The control electronics of an integrated motor ride on top of it, and this tray carries them. Heights count from the tray's seat on the aluminium drive housing; y counts from the motor's flange.

- Housing: its seat spans y = 91 to 119.5, with tapped M3 holes at x = ±11.8, y = 93.7, and a 24 × 8 mm window centred at y = 110. A 20 × 4 mm pin header passes down through it.
- Stator, in front of the housing: its top is 0.4 mm lower, and hot.
- Control board: 34.7 × 81.2 × 1.6 mm, centred at y = 81.25, underside at 4.3 mm. The tray must guide it before its header engages. A plug is pushed from above into its IO header, 29.4 × 8.1 mm, centred at y = 79.3.
- M2.5 screws come from above at x = ±12.8: at y = 45.25 and 117.25 for the cover, and at 69.65 for the board.
- Cover: inside 38.7 × 85.2 mm at its lower edge, 2 mm up, narrowing by 1° a side; roof underside 12.9 mm up.

Someone will lift the product by the cover's nose: 100 N upward at y = 40. 6,000 a year, from a mould without slides.

The lift decides this part. At the housing's screws it makes 100 × 53.7 = 5,370 N mm, so the tray is a trough rather than a plate: a 1.8 mm floor and walls of up to 1.6 mm, 12.1 mm high. That keeps the bending stress near 50 MPa, which glass-filled PBT carries, and it stands the stator's heat.

Two cross ribs make a channel round the M3 screws and take their pull to the side walls. The floor there is 2.2 mm, and a button head fits under the board.

The walls stand 0.2 mm off the board's edges and lead it down before its pins engage. It rests at 4.3 mm on six bosses for M2.5 inserts, tied to the walls, and on small ribs under its edges. One more rib across the floor backs the board near its middle.

A 1.5 mm collar enters the housing's window and lines it round the header. Two feet, 0.4 mm high, rest on the stator near the front, so the rest of the floor keeps an air gap.

CAD program (CadQuery, mm):

```python
"""Tray. z = 0 is its seat on the housing; y = 0 is its middle, 81.25 mm behind the motor's flange."""

from math import radians, tan
import cadquery as cq

FRAME = 60
LENGTH = 125.5
DRAFT = 1  # outer walls of castings and mouldings
CORE_DRAFT = 3  # the collar's outside
BREAK = 0.3  # lead-in chamfers
M3_CLEAR = 3.4


def corners(x, y):
    return [(x, y), (-x, y), (-x, -y), (x, -y)]


RIB_DRAFT = 0.5
LAND_H = 0.4
POWER_BOARD_Y = 112
LINK_PITCH = 2
LINK_Y = POWER_BOARD_Y - LINK_PITCH
BOX_W = 42
BOX_Y = 37
BOX_L = LENGTH - BOX_Y
BOX_MID = BOX_Y + BOX_L / 2
COVER_WALL = 1.7
TRAY_Z = FRAME + LAND_H
TRAY_PLAY, TRAY_EDGE_R = 0.15, 2.2
TRAY_FLOOR, TRAY_WALL, TRAY_TOP = 1.8, 1.6, 72.5  # its walls rise inside the cover and carry the overhang
TRAY_W, TRAY_L = BOX_W - 2 * (COVER_WALL + TRAY_PLAY), BOX_L - 2 * (COVER_WALL + TRAY_PLAY)
CONTROL_BOARD_Z = 64.7
LEDGES, LEDGE_X, RIB_T = (-24, 23), 16.1, 1.1  # ribs under the board's long edges
SCREW_X = 12.8
COVER_SCREWS = corners(SCREW_X, 36)
DECK_SCREWS = [(-SCREW_X, -11.6), (SCREW_X, -11.6)]  # the control board's own, beside the IO header
INSERT_D, INSERT_L, INSERT_BOSS_D = 3.5, 3, 6.8
TRAY_SCREW_X, TRAY_SCREW_Y = 11.8, 93.7
TRAY_SCREWS = [(-TRAY_SCREW_X, TRAY_SCREW_Y), (TRAY_SCREW_X, TRAY_SCREW_Y)]
BEAM_T, BEAM_PITCH, BEAM_FLOOR = 1.4, 7.4, 2.2  # a channel across the floor carries the screws' pull to the side walls
BEAMS = [TRAY_SCREW_Y - BOX_MID + side * BEAM_PITCH / 2 for side in (-1, 1)]
IO_RIB_Y = 1.6  # under the IO header
WINDOW_L, WINDOW_W, WINDOW_R, WINDOW_PLAY = 24, 8, 2.2, 0.08  # for the board header
COLLAR_H, COLLAR_WALL = 1.5, 1.4  # of the tray, in that window
FEET = [(-10, 44), (10, 44)]


def on_top(at):
    """A place in the top box, from the box's middle."""
    return at[0], at[1] - BOX_MID


def slope(depth, angle):
    return depth * tan(radians(angle))


def obround(length, width, at=(0, 0)):
    return cq.Sketch().push([at]).slot(length - width, width).reset()


def slab(length, width, corner, at=(0, 0)):
    return cq.Sketch().push([at]).rect(length, width).reset().vertices().fillet(corner).reset()


def discs(diameter, places=((0, 0),)):
    return cq.Sketch().push(places).circle(diameter / 2).reset()


def drafted(sketch, start, end, angle=DRAFT):
    """A prism that has the sketch's size at z = start and narrows toward z = end."""
    return cq.Workplane("XY", origin=(0, 0, start)).placeSketch(sketch).extrude(end - start, taper=angle)


TRAY_H, TRAY_SEAT, TRAY_WAIST = TRAY_TOP - TRAY_Z, CONTROL_BOARD_Z - TRAY_Z, TRAY_EDGE_R + 0.1

link, corner, inside = on_top((0, LINK_Y)), TRAY_EDGE_R + 0.5, TRAY_W / 2 - TRAY_WALL
tray = (
    cq.Workplane("XY")
    .placeSketch(slab(TRAY_W, TRAY_L, corner))
    .extrude(TRAY_WAIST)
    .faces("<Z")
    .edges()
    .fillet(TRAY_EDGE_R)
    .union(drafted(slab(TRAY_W, TRAY_L, corner), TRAY_WAIST, TRAY_H))
)
wall = TRAY_WALL - slope(TRAY_H - TRAY_FLOOR, RIB_DRAFT)
hollow = (
    drafted(slab(TRAY_W - 2 * wall, TRAY_L - 2 * wall, corner - wall), TRAY_H, TRAY_FLOOR, RIB_DRAFT)
    .faces("<Z")
    .edges()
    .fillet(0.8)
)
tray = tray.cut(hollow).faces(">Z").edges().chamfer(BREAK)

# bosses for the inserts, tied to the side walls by ribs, and ribs under the board's edges
tray = tray.union(drafted(discs(INSERT_BOSS_D, COVER_SCREWS + DECK_SCREWS), TRAY_FLOOR, TRAY_SEAT))
for x, y in COVER_SCREWS + DECK_SCREWS:
    tray = tray.union(drafted(obround(4, RIB_T, ((inside - 1.2) * (1 if x > 0 else -1), y)), TRAY_FLOOR, TRAY_SEAT))
for y in LEDGES:
    for side in (-1, 1):
        tray = tray.union(drafted(obround(2.4, RIB_T, (side * (LEDGE_X + 1.2), y)), TRAY_FLOOR, TRAY_SEAT))
tray = tray.cut(
    cq.Workplane("XY", origin=(0, 0, TRAY_SEAT))
    .pushPoints(COVER_SCREWS + DECK_SCREWS)
    .circle(INSERT_D / 2)
    .extrude(-INSERT_L - 0.5)
)

# the channel round the screws, and the rib that takes the push on the IO plug
tray = tray.union(
    cq.Workplane("XY", origin=(0, TRAY_SCREW_Y - BOX_MID, TRAY_FLOOR))
    .box(2 * inside + 0.4, BEAM_PITCH, BEAM_FLOOR - TRAY_FLOOR, centered=(True, True, False))
)
for y, thickness in (*[(y, BEAM_T) for y in BEAMS], (IO_RIB_Y, RIB_T)):
    tray = tray.union(drafted(slab(2 * inside + 1.2, thickness, 0.3, (0, y)), TRAY_FLOOR, TRAY_SEAT))

# a collar that enters the housing's window, and two feet on the stator
tray = (
    tray.union(drafted(slab(WINDOW_L - 2 * WINDOW_PLAY, WINDOW_W - 2 * WINDOW_PLAY, WINDOW_R, link), 0, -COLLAR_H, CORE_DRAFT))
    .cut(drafted(slab(WINDOW_L - 2 * COLLAR_WALL, WINDOW_W - 2 * COLLAR_WALL, 0.8, link), TRAY_FLOOR, -COLLAR_H))
    .union(drafted(discs(3, [on_top(foot) for foot in FEET]), 0, -LAND_H, 15))
    .cut(
        cq.Workplane("XY")
        .pushPoints([on_top(screw) for screw in TRAY_SCREWS])
        .circle(M3_CLEAR / 2)
        .extrude(TRAY_H, both=True)
    )
)

result = tray
```
